- This piece joins two stages of a small gearbox: a worm wheel turns it, and it turns the output gear.
- Datum: the lower face of the worm wheel; heights upward along the axis.
- Fixed steel pin, 4 mm, through the whole length; the piece turns on it at up to about 300 rpm.
- Worm wheel: acetal, hub 15 mm outside, from 0 to 6.15 mm. Its bore will be made to suit. Torque 0.25 N m, peak 0.5, reversing. The worm also thrusts it along the axis with 4 N, peak 8, up or down.
- Output gear: 54 teeth, module 0.8, 20°, profile shift -0.3, from 6.7 to 14.1 mm, axis 26.8 mm away. Ratio 54 to 13. Tooth force 46 N, peak 93 N.
- Stops: housing boss at -0.2 mm, lid boss at 14.4 mm; for the wheel's hub, a housing ring at -0.5 mm.
- Greased once, never serviced; 100,000 a year.

With 93 N on a 7.4 mm face, the tooth root sees about 93 / (7.4 x 0.8 x 0.35) = 45 MPa. That is easy for steel but too much for acetal over many reversals. At 100,000 a year the teeth are pressed and sintered instead of cut. The pores are soaked in oil, so the piece is its own bearing. The bore is reamed to 4.03 mm for the pin.

Thirteen teeth would be undercut, so the profile is shifted outward by 0.3 module, which matches the gear's shift.

The same teeth carry the worm wheel. Over the lower 6.15 mm they are pressed only 10.8 mm across, and the wheel's toothed bore is pressed over them. The torque passes through thirteen flanks without a key, and the full teeth above form a shoulder that the wheel stops against. Downward only the press fit holds it against the worm's thrust; should that creep loose, the housing's ring stops the wheel after 0.5 mm. The steps all face one way, so a stepped die can press them.

The part in CadQuery (millimetres):

```python
"""Pinion. Sintered, and oiled in its pores. Its shortened teeth carry the worm wheel, up to a shoulder. The brief's datum, the wheel's lower face, is at z = 29."""

import math
import cadquery as cq


def polar(radius, angle):
    return (radius * math.cos(math.radians(angle)), radius * math.sin(math.radians(angle)))


SPUR_M = 0.8
PINION_TEETH = 13
SPUR_SHIFT = 0.3
SPUR_THINNING = 0.08
PRESSURE = 20
MOTOR_Z = 31.5
WHEEL_W = 5
GEAR_Z = 35.7
GEAR_W = 7.4
GEAR_CLEAR = 0.55
WHEEL_HUB_D = 15
SPLINE_D = 10.8
PINION_PLAY = 0.03
PIN_D = 4


def teeth_plan(plan, module, teeth, thinning, shift=0):
    """Involute teeth, one of them centred on +x."""
    pitch, pressure = module * teeth / 2, math.radians(PRESSURE)
    base, root, tip = pitch * math.cos(pressure), pitch + (shift - 1.25) * module, pitch + (shift + 1) * module
    thickness = module * (math.pi / 2 + 2 * shift * math.tan(pressure)) - thinning

    def involute(r):
        a = math.acos(min(base / r, 1))
        return math.tan(a) - a

    def half(r):
        return math.degrees(thickness / (2 * pitch) + involute(pitch) - involute(r))

    step, flank = 360 / teeth, (base + tip) / 2
    plan = plan.moveTo(*polar(root, -half(base)))
    for middle in (k * step for k in range(teeth)):
        plan = (
            plan.lineTo(*polar(base, middle - half(base)))
            .threePointArc(polar(flank, middle - half(flank)), polar(tip, middle - half(tip)))
            .lineTo(*polar(tip, middle + half(tip)))
            .threePointArc(polar(flank, middle + half(flank)), polar(base, middle + half(base)))
            .lineTo(*polar(root, middle + half(base)))
            .threePointArc(polar(root, middle + step / 2), polar(root, middle + step - half(base)))
        )
    return plan.close()


low, shoulder, top = MOTOR_Z - WHEEL_W / 2, GEAR_Z - GEAR_CLEAR, GEAR_Z + GEAR_W
plane = cq.Workplane("XY", origin=(0, 0, low))

pinion = teeth_plan(plane, SPUR_M, PINION_TEETH, SPUR_THINNING, SPUR_SHIFT).extrude(top - low)
annulus = (
    cq.Workplane("XY", origin=(0, 0, low))
    .circle(WHEEL_HUB_D / 2)
    .circle(SPLINE_D / 2)
    .extrude(shoulder - low)
)

result = (
    pinion.cut(annulus)
    .faces(">Z")
    .workplane(origin=(0, 0, top))
    .hole(PIN_D + PINION_PLAY)
)
```
